- Guides one of four sliding hooks that hang a switch case on a bus duct. This hand serves two corners: 800 a year.
- Datum: case end face (x outward), back plane (y forward), duct edge (z up). It stays on the end face for good.
- Hook: x = 6.5 to 21.5. Fully in, it ends at y = 120; its top is at z = 8 up to y = 82, then falls to z = 1 at y = 89. Its underside is at z = -13 from y = 89 on.
- In use it is 21 mm further out and must not tilt. At 38 mm out it must swing up 6 degrees.
- M8 stud in the hook's end: x = 14, z = -6. Its flange nut draws the hook in from the front with 3,100 N.
- Weight: 700 N upward on the hook's nose, at y = -25.5.
- Indoors.

The hook is a lever, so it needs a stop above and a rest below. With 700 N on the nose, the keeper at y = 55 takes 700 x 124.5 / 44 = 1,981 N and the shelf 1,281 N. The shelf runs to y = 104, past the hook's tail at 99.

All of it is one piece of 3 mm S355, laser-cut, folded, drilled and coated with the case. The keeper stands on edge, 20 mm high: 1,981 x 12.5 / 200 = 124 MPa.

Keeper and shelf each leave the hook 0.2 mm. At 38 mm out the low part of its top is under the keeper, and 7.2 mm of room lets it swing. A tongue on the keeper stops the hook outward after 0.5 mm; toward the case it is guided by the shelf's fold, which starts 0.5 mm from it. The stud hole is 9.5 mm, so the stud can tilt.

The front ear misses its load. It is 25 mm wide, and 3,100 x 12.5 / 37.5 is about 1,000 MPa against 355. It will bend until the nut bears close to the fold. Before it is made, it needs two 3 mm ribs welded behind it, flush with its top and bottom edges, each 12 mm deep from the side plate out to x = 25. By themselves they bring the stress to 3,100 x 12.5 / 144 = 269 MPa, and they clear the hook by 4 mm above and 1 mm below. Thicker steel won't do: the ear would need about 5 mm, and the shelf's fold would then run into the hook.

The part in OpenSCAD (millimetres):

```openscad
// Left bracket. The plug's weight bears on the hook through the keeper above and the shelf below; the stud only pulls, on the front ear.
// Here x runs into the case, so the bracket stands at negative x; y and z are the brief's.

$fn = 96;

BRACKET_T = 3;
HOOK_OUT = 14;
HOOK_W = 15;
HOOK_T = 8;
TOE = 13;
HOOK_END = 120;
STUD_Z = -6;
KEEPER_Y = 55;
KEEPER_Z = HOOK_T + 0.2;
EAR = 30;
STUD_HOLE = 9.5;

t = BRACKET_T;
shelf = -TOE - 0.2 - BRACKET_T;
top = KEEPER_Z + 20;

// A rectangle from the origin, with its corner there rounded.
module rounded_corner(a, b, r) {
    hull() {
        translate([r, r]) circle(r);
        translate([r, 0]) square([a - r, b]);
        translate([0, r]) square([a, b - r]);
    }
}

// Bent sheet of height h. The outside faces meet at the origin; the legs reach a along x and b along y.
module folded(a, b, h, t = BRACKET_T) {
    linear_extrude(h)
        difference() {
            rounded_corner(a, b, 2 * t);
            translate([t, t]) rounded_corner(a, b, t);
        }
}

difference() {
    union() {
        // side plate
        translate([-t, KEEPER_Y + 2 * t, shelf + 2 * t + 2])
            cube([t, HOOK_END - KEEPER_Y - 3 * t, top - shelf - 2 * t - 2]);

        // shelf below the hook
        translate([0, HOOK_END - 16, shelf])
            rotate([90, 0, 0])
                mirror([1, 0, 0])
                    folded(HOOK_OUT + HOOK_W / 2, -1 - shelf, HOOK_END - 16 - 6);

        // keeper above the hook
        translate([0, KEEPER_Y, KEEPER_Z])
            mirror([1, 0, 0])
                folded(EAR, 10, top - KEEPER_Z);

        // keeper's leg beside the hook
        translate([-EAR, KEEPER_Y, 2])
            cube([EAR - HOOK_OUT - HOOK_W / 2 - 0.5, t, top - 2]);

        // front ear
        translate([0, HOOK_END + t, STUD_Z - 11])
            rotate([0, 0, 180])
                folded(EAR, 12 + t, 25);
    }

    // stud hole
    translate([-HOOK_OUT, HOOK_END, STUD_Z])
        rotate([90, 0, 0])
            cylinder(d = STUD_HOLE, h = 4 * t, center = true);
}
```
